- Removable rear cover for the electrical cabinet of an indoor vehicle.
- The body is 760 mm wide with 40 mm corner radii. Side panels end 196 mm ahead of the rear face. The hood starts 745 mm above the floor. A deck, 288 to 294 mm above the floor, ends 4 mm ahead of the rear face; the cover's lower return slides in under it. Below 286 mm the view of a safety scanner must stay free, and the cover slides past that scanner from behind.
- On each side, M5 threads lie 181 mm ahead of the rear face, at heights of 307 and 677.
- Seen from behind, from the centre line:
  - a 120 mm fan 150 to the right, 600 up, with M4 screws on 105 × 105;
  - a battery switch with a 56 mm knob 45 to the left, 650 up;
  - a 6 mm hexagon socket on the line, 582 up, for emergencies.
- Hands lean on it; dust. 150 a year.

The cover wraps the whole end from seam to seam, so four M5 screws at the sides free the cabinet. I fold and roll it from one piece of 1.5 mm DC01, 455 mm high, and powder coat it.

Flat sheet of this size would rattle and give under a hand. Returns 15 mm deep stiffen the top and bottom of the rear face and the top of each side. The sides have no lower return, since it would catch on the scanner. All returns stop 45 mm short of the corners, because a flange would block the roll.

A rolled corner is never exact, so the screw holes are 6.5 mm.

Eleven slots, 95 × 4 mm at a pitch of 8 mm, give the fan about 41 cm². They also keep fingertips off it: the blades turn about 5 mm behind the outer face, and behind a 4 mm slot ISO 13857 asks for 2 mm. Behind a 5 mm slot it asks for 10 mm, which is 5 mm more than there is. The knob gets a 64 mm hole, 4 mm clear all round. A 10 mm hole lets the hexagon key in without taking the cover off.

The part in build123d (millimetres):

```python
"""Rear cover. z = 0 is its lower edge, 286 above the floor; the rear face is at x = 500, and +y is to the right, seen from behind."""

from build123d import *

def four(x, y):
    return [(i * x, j * y) for j in (-1, 1) for i in (-1, 1)]


SIDES = (-1, 1)
FORE = (-1, 0, 0)
UP = (0, 0, 1)
DOWN = (0, 0, -1)
CLEAR = {3: 3.4, 4: 4.5, 5: 5.5, 6: 6.6, 8: 9, 12: 13.5}  # ISO 273, medium
LOOSE = {3: 3.8, 4: 5.5, 5: 6.5, 6: 7.5, 8: 10}  # where a weldment or a rolled corner sets the place
LENGTH = 1000
CORNER_R = 40
WIDTH = 760
COVER_Z = 286
COVER_TOP = 741
SEAM_X, SEAM_GAP, SEAM_SCREW, SEAM_SCREW_Z = 305, 2, 14, (307, 677)
SKIN_T = 1.5
RETURN = 15
FLANGE_END = CORNER_R + 5  # flanges end this far from a corner, clear of the roll that forms it
CORNER_X, CORNER_Y = LENGTH / 2 - CORNER_R, WIDTH / 2 - CORNER_R
DECK_Z = 288
DECK_T = 6
DECK_TOP = DECK_Z + DECK_T
HAND_DRIVE_Z, HAND_DRIVE_HOLE = 138, 10  # the hexagon socket's height over the top of its stand, and the hole for its 6 mm key
STAND = (68, 190, 150)
FAN_AT = (150, 600)
FAN_W = 120
FAN_SCREWS = four(52.5, 52.5)
GRILLE_SLOT = 4  # no wider, or fingertips reach the fan's blades (ISO 13857)
GRILLE_PITCH = 8
PLATE_Z = 525
ISOLATOR_AT = (-45, 125)
KNOB_D = 56
CUT = Mode.SUBTRACT


def holes(spots, d, on=Plane.XY, depth=None):
    with Locations(on), Locations(*spots):
        Hole(d / 2, depth)


def slab(w, h, z0, z1, r=0, at=((0, 0),), on=Plane.XY, mode=Mode.ADD):
    with BuildSketch(on.offset(z0)) as outline, Locations(*at):
        RectangleRounded(w, h, r) if r else Rectangle(w, h)
    extrude(outline.sketch, z1 - z0, mode=mode)


def folded(points, t, r=None):
    """The section of a folded sheet that lies to the left of the points; r is its inside radius."""
    r, path = r or t, [Vector(*p) for p in points]
    ways = [(b - a).normalized() for a, b in zip(path, path[1:])]
    normals = [Vector(-w.Y, w.X) for w in ways]
    mitres = [normals[0], *[(a + b) / (1 + a.dot(b)) for a, b in zip(normals, normals[1:])], normals[-1]]
    other = [p + m * t for p, m in zip(path, mitres)]
    with BuildSketch() as section:
        Polygon(*path, *other[::-1], align=None)
        for k, (a, b) in enumerate(zip(ways, ways[1:]), 1):
            outer, inner = (path[k], other[k]) if a.cross(b).Z > 0 else (other[k], path[k])
            fillet(section.vertices().sort_by_distance(outer)[0], r + t)
            fillet(section.vertices().sort_by_distance(inner)[0], r)
    return section.sketch


def return_flange(at, inward, up, length, width, t=SKIN_T):
    """Folds a straight edge of a wall inward, with a relief at each end; at is the middle of the outer corner."""
    plane = Plane(at, x_dir=inward, z_dir=Vector(inward).cross(Vector(up)))
    slab(4 * t, 6 * t, -length / 2 - 1.5 * t, length / 2 + 1.5 * t, on=plane, mode=CUT)
    extrude(plane * folded([(0, 3 * t), (0, 0), (width, 0)], t), length / 2, both=True)


def end_cover(grille):
    """Wraps an end of the cabinet from seam to seam, with a slotted grille for the fan. Its sides have no lower return, and so slide past the scanner."""
    start, end, face = SEAM_X + SEAM_GAP / 2, CORNER_X - FLANGE_END, Plane.YZ.offset(LENGTH / 2).shift_origin((LENGTH / 2, grille[0], grille[1] - COVER_Z))
    plan = [(start, -WIDTH / 2), (LENGTH / 2, -WIDTH / 2), (LENGTH / 2, WIDTH / 2), (start, WIDTH / 2)]
    extrude(folded(plan, SKIN_T, CORNER_R - SKIN_T), COVER_TOP - COVER_Z, dir=UP)
    for z, up in ((0, UP), (COVER_TOP - COVER_Z, DOWN)):
        return_flange((LENGTH / 2, 0, z), FORE, up, 2 * (CORNER_Y - FLANGE_END), RETURN)
    for side in SIDES:
        return_flange(((start + end) / 2, side * WIDTH / 2, COVER_TOP - COVER_Z), (0, -side, 0), DOWN, end - start, RETURN)
    holes([(SEAM_X + SEAM_SCREW, z - COVER_Z) for z in SEAM_SCREW_Z], LOOSE[5], Plane.XZ)
    holes(FAN_SCREWS, CLEAR[4], face, 2 * SKIN_T)
    with BuildSketch(face) as slots, GridLocations(0, GRILLE_PITCH, 1, 11):
        SlotOverall(FAN_W - 25, GRILLE_SLOT)
    extrude(slots.sketch, -SKIN_T, mode=CUT)


with BuildPart() as cover:
    end_cover(FAN_AT)
    holes([(ISOLATOR_AT[0], PLATE_Z + ISOLATOR_AT[1] - COVER_Z)], KNOB_D + 8, Plane.YZ)
    holes([(0, DECK_TOP + STAND[2] + HAND_DRIVE_Z - COVER_Z)], HAND_DRIVE_HOLE, Plane.YZ)

result = cover.part
```
